In a small plate lift, this piece ties two side plates together about two thirds of the way up and holds the upper ends of the screw and the guides. Measured from the tower's middle and foot, the side plates' inner faces lie at y ±63.5, with M3 clearance holes at x ±33, z 144, and the covers leave 78 mm along x. Two 8 mm rods at x -28, y ±48 end at z 170; 15 mm bushings climb them to z 159 and meet a 3 mm rubber ring. An 8 mm lead screw at x -28, y 0 runs in a 625 bearing (16 x 5 mm), top face at z 148, which takes its whole thrust, up to 120 N either way. Four posts, 10 mm in x and 15 in y, slide through at x -13 and 24, y ±36, and a circuit board hangs below from M3 pillars at x -9 and 33, y ±19. We need 25 a year.

The bushings climb 11 mm higher than the bearing's top face, so one flat plate can't serve both. I mill an 8 mm plate of 6061 from z 140 to 148 with two hollow bosses that rise another 22 mm. Each has a 16 mm bore for bushing and rubber ring, and an 8 mm roof that holds the rod's end. The bosses run out to the side plates, because their round side is only 2 mm thick.

The bearing sits 5 mm deep on a 3 mm lip, which takes downward thrust. Upward thrust goes into two M2.5 screws with washers beside the seat, 60 N on each washer. The post windows are 13 x 18 mm, 1.5 mm clear of the posts' sides and 1.2 mm at the corners, where their 3.2 mm radius meets the posts' 1 mm. The M3 threads for the side plates lie in the middle of the 8 mm edge. Rod bores, bearing seat and windows are cut in one set-up, since their spacing decides whether the lift runs freely.

The part in build123d (millimetres):

```python
"""Tower deck. Drawn with its underside up: z = 0 is the plate's top face, 148 above the tower's foot, and z runs down. The bushings rise into two hollow bosses, which hold the ends of the rods."""

from build123d import *

PX, NX, PY, NY, UP, DOWN = (Vector(v) for v in ((1, 0, 0), (-1, 0, 0), (0, 1, 0), (0, -1, 0), (0, 0, 1), (0, 0, -1)))
CUT = Mode.SUBTRACT
G18, G14 = 9.73, 13.16
PITCH = {2.5: 0.45, 3: 0.5, 4: 0.7, 5: 0.8, 6: 1, 8: 1.25, G18: 0.907, G14: 1.337}
TAP_DRILL = {2.5: 2.05, 3: 2.5, 4: 3.3, 5: 4.2, 6: 5, 8: 6.8, G18: 8.8}
LEAD_IN = 0.3
BEARING_GRIP = 0.01
TOWER_L = 78
TOWER_W = 127
SIDE_SCREW_X = 33
FLOOR_T, DECK_Z, DECK_T = 10, 140, 8
POST_X = 5.5
POST_PITCH = 37
POST_Y = 36
POST_A = 10
POST_B = 15
POSTS = [(POST_X + i * POST_PITCH / 2, j * POST_Y) for i in (-1, 1) for j in (-1, 1)]
LIFT_STROKE = 100
SCREW_X = -28
ROD_Y = 48
ROD_D = 8
BUFFER_T = 3
BUSH_D = 15
BUSH_L = 45
BUSH_LIP = 1
BUSH_Z = FLOOR_T + BUFFER_T + BUSH_LIP
DECK_BOSS_D, DECK_BOSS_H = 20, BUSH_Z + BUSH_L + LIFT_STROKE + BUFFER_T - DECK_Z
SCREW_BEARING = (5, 8.5, 16, 5)
SCREW_RETAINER_Y = 10.3
LIFT_BOARD_X = 12
LIFT_BOARD_HOLES = [(x, y) for x in (-21, 21) for y in (-19, 19)]


def block(xs, ys, zs, r=0, along=Axis.Z, mode=Mode.ADD):
    """A box between limits, its edges along one axis rounded."""
    with BuildPart() as box:
        with Locations(Vector(*(sum(v) / 2 for v in (xs, ys, zs)))):
            Box(*(abs(b - a) for a, b in (xs, ys, zs)))
        if r:
            fillet(box.edges().filter_by(along), r)
    add(box.part, mode=mode)


def about(size, middle=0):
    return middle - size / 2, middle + size / 2


def boss(points, way, d, length, mode=Mode.ADD):
    with Locations(*[Plane(origin=p, z_dir=way).location for p in points]):
        Cylinder(d / 2, length, align=(Align.CENTER, Align.CENTER, Align.MIN), mode=mode)


def drill(points, way, d, depth):
    boss(points, way, d, depth, CUT)


def cone(points, way, mouth, d):
    """A 90 degree countersink from mouth down to d."""
    with Locations(*[Plane(origin=p, z_dir=way).location for p in points]):
        Cone(mouth / 2, d / 2, (mouth - d) / 2, align=(Align.CENTER, Align.CENTER, Align.MIN), mode=CUT)


def tap(points, way, d, depth):
    """A blind thread, with two pitches of tap drill below it."""
    drill(points, way, d, depth)
    drill(points, way, TAP_DRILL[d], depth + 2 * PITCH[d])


def seat(points, way, d, depth):
    """A fitting bore with its lead-in."""
    drill(points, way, d, depth)
    cone(points, way, d + 2 * LEAD_IN, d - 1)


def tower_plate(thickness):
    """The plate's outline, the way for the lead screw and the threads for the sides."""
    block(about(TOWER_L), about(TOWER_W), (0, thickness))
    for s in (-1, 1):
        tap([(i * SIDE_SCREW_X, s * TOWER_W / 2, thickness / 2) for i in (-1, 1)], NY * s, 3, 7)
    drill([(SCREW_X, 0, 0)], UP, 12, thickness)


with BuildPart() as p:
    tower_plate(DECK_T)
    for s in (-1, 1):
        block((-TOWER_L / 2, SCREW_X + DECK_BOSS_D / 2), (s * ROD_Y, s * TOWER_W / 2), (-DECK_BOSS_H, 0))
        block((-TOWER_L / 2, SCREW_X), about(DECK_BOSS_D, s * ROD_Y), (-DECK_BOSS_H, 0))
    boss([(SCREW_X, s * ROD_Y, 0) for s in (-1, 1)], DOWN, DECK_BOSS_D, DECK_BOSS_H)
    drill([(SCREW_X, s * ROD_Y, DECK_T) for s in (-1, 1)], DOWN, BUSH_D + 1, DECK_BOSS_H)
    seat([(SCREW_X, s * ROD_Y, DECK_T - DECK_BOSS_H) for s in (-1, 1)], DOWN, ROD_D, DECK_T)
    seat([(SCREW_X, 0, 0)], UP, SCREW_BEARING[2] - BEARING_GRIP, SCREW_BEARING[3])
    drill([(SCREW_X, s * SCREW_RETAINER_Y, 0) for s in (-1, 1)], UP, 2.5, DECK_T)
    with BuildSketch():
        with Locations(*POSTS):
            RectangleRounded(POST_A + 3, POST_B + 3, 3.2)
    extrude(amount=DECK_T, mode=CUT)
    drill([(LIFT_BOARD_X + x, y, 0) for x, y in LIFT_BOARD_HOLES], UP, 3, DECK_T)

result = p.part
```
